Top closure for a soldering robot's cabinet; 200 a year. Datum: x from the centre, y rearward from the post fronts.

It rests at one level on two rear columns (M4 threads at x ±333, y 644 and 739) and two front brackets (M4 at x ±280 and ±294, y 39). A ceiling with fan and lamp hangs 55 mm below on six M3 pillars at x ±270, y 90, 400 and 700.

The side panels' top flanges lie on it and are screwed down from above with M3 at x ±339, y 120, 340 and 560. There is no access from below once it is closed.

Stay inside these faces: side panels x ±348.5; rear panel y 749.5; the column covers' rear flanges, y 748 from x ±322 outward; posts x ±312 back to y 50; the side panels' upright flanges, x 336 outward at y 50 to 51.5 and 633.5 to 635; fascia returns x ±304.5 back to y 25; trim strips from x ±306 out to the posts, back to y 27. The fascia's inner face is an arc of 1,288.5 mm radius centred at y 1,253.

All the supports lie at one level, so the sheet stays flat: 1.5 mm DC01, laser cut, stiffened by two angles and powder coated. The paint is masked at the screws, which bond the sheet to earth. The side panels' flanges hold its two side edges, but nothing carries its middle: across the 678 mm between their screws the bare sheet weighs 115 N/m² and, if its edges can turn, sags about 5 mm. The ceiling's pillars, 69 mm in from those screws, would sink about 1.6 mm with it, and the moving head clears the ceiling by only 4.5 mm. Two steel angles of 15 x 15 x 1.5 mm, 600 mm long, are therefore spot-welded across its underside at y 200 and 550 ahead of coating. They cut the sag to about 1 mm, and the pillars' share of it to about 0.3 mm. They pass in front of the fan and behind it, and leave 40 of the 55 mm over the ceiling free for its air.

The front edge is an arc of 1,287.5 mm radius, 1 mm inside the fascia. The sides run at x ±346, 2.5 mm inside the panels, and step in round the posts. A small notch at y 630 to 636, cut in to x ±334, keeps clear of each side panel's rear flange.

Columns and brackets get 4.5 mm clearance holes, and the ceiling pillars 3.4 mm. A 1.5 mm sheet holds only three turns of an M3 thread, and nobody can hold a loose nut once the cabinet is shut. The six side-panel positions therefore get 4.2 mm holes for self-clinching nuts pressed in from below.

The model, in CadQuery:

```python
"""Roof, where it stands in the cabinet: z is the height above the bench."""

from math import cos, radians, sqrt, tan
import cadquery as cq

CLEAR = {2: 2.4, 2.5: 2.9, 3: 3.4, 4: 4.5, 5: 5.5, 6: 6.6, 8: 9}                       # ISO 273
CLINCH_HOLE = 4.2                                                                      # M3 self-clinching nuts and standoffs


def grid(us, vs):
    return [(u, v) for u in us for v in vs]


def both(half, middle=0):
    return (middle - half, middle + half)


def mirrored(half):
    """A whole outline from its right half."""
    return [*half, *((-x, y) for x, y in half[::-1])]


SHEET = 1.5
HALF = 350
TOP = 885
ROOF = TOP - 2 * SHEET                                 # underside
PLATE_HALF, PLATE_REAR = 346, 747.5                    # half the width, and the rear edge
POST_WIDE = 38
POST_DEEP = 50
OPENING = HALF - POST_WIDE
STRIP_THICK = 6
STRIP_Y = (-3, 27)
STRIP_FACE = OPENING - STRIP_THICK
BRACKET_Y = 39
BRACKET_HOLES = (18, 32)
BRACKET_ON_PLATE = grid([side * (OPENING - h) for side in (-1, 1) for h in BRACKET_HOLES], [BRACKET_Y])
COLUMN_FRONT = 635
COLUMN_REAR = 748
COLUMN_MID = (COLUMN_FRONT + COLUMN_REAR) / 2
COLUMN_ENDS = grid(both(333), both(47.5, COLUMN_MID))
SIDE_FLANGE = 14
SIDE_TOP_SCREWS = grid(both(339), (120, 340, 560))
FASCIA_RADIUS = 1290
FASCIA_TURN = 13
FASCIA_APEX = -STRIP_FACE * tan(radians(FASCIA_TURN))
FASCIA_CENTRE = FASCIA_APEX + FASCIA_RADIUS / cos(radians(FASCIA_TURN))
CEILING_PILLARS = grid(both(270), (90, 400, 700))
STIFFENER_Y = (200, 550)                               # in front of the ceiling's fan and behind it
STIFFENER_HALF = 300                                   # half the length; ends short of the side panels' nuts
STIFFENER_LEG = 15


def plate_side():
    """The right edge, notched for the side panel's flanges."""
    notch = HALF - SIDE_FLANGE - 2
    return [(PLATE_HALF, POST_DEEP + 4), (PLATE_HALF, COLUMN_FRONT - 5), (notch, COLUMN_FRONT - 5),
            (notch, COLUMN_FRONT + 1), (PLATE_HALF, COLUMN_FRONT + 1), (PLATE_HALF, PLATE_REAR)]


def bowed_plate(z, edge):
    """A sheet whose front edge follows the fascia from within."""
    inside = FASCIA_RADIUS - 2.5
    front_half = STRIP_FACE - 3
    front_y = FASCIA_CENTRE - sqrt(inside**2 - front_half**2)
    side = [(front_half, STRIP_Y[1] + 1), (edge, STRIP_Y[1] + 1), (edge, POST_DEEP + 4), *plate_side()]
    return (
        cq.Workplane("XY", origin=(0, 0, z))
        .moveTo(-front_half, front_y)
        .threePointArc((0, FASCIA_CENTRE - inside), (front_half, front_y))
        .polyline(mirrored(side), includeCurrent=True)
        .close()
        .extrude(SHEET)
    )


def stiffener(y):
    """A bent angle, spot-welded under the sheet; its upright leg stands at y."""
    far, low = y + STIFFENER_LEG, ROOF - STIFFENER_LEG
    section = [(y, ROOF), (far, ROOF), (far, ROOF - SHEET), (y + SHEET, ROOF - SHEET), (y + SHEET, low), (y, low)]
    return (
        cq.Workplane("YZ")
        .polyline(section)
        .close()
        .extrude(STIFFENER_HALF, both=True)
        .edges(cq.selectors.NearestToPointSelector((0, y, ROOF)))
        .fillet(2 * SHEET)
        .edges(cq.selectors.NearestToPointSelector((0, y + SHEET, ROOF - SHEET)))
        .fillet(SHEET)
    )


roof = bowed_plate(ROOF, OPENING - 1)
for y in STIFFENER_Y:
    roof = roof.union(stiffener(y))
for d, points in ((CLEAR[4], COLUMN_ENDS + BRACKET_ON_PLATE), (CLEAR[3], CEILING_PILLARS), (CLINCH_HOLE, SIDE_TOP_SCREWS)):
    roof = roof.cut(cq.Workplane("XY", origin=(0, 0, ROOF)).pushPoints(points).circle(d / 2).extrude(SHEET))

result = roof
```
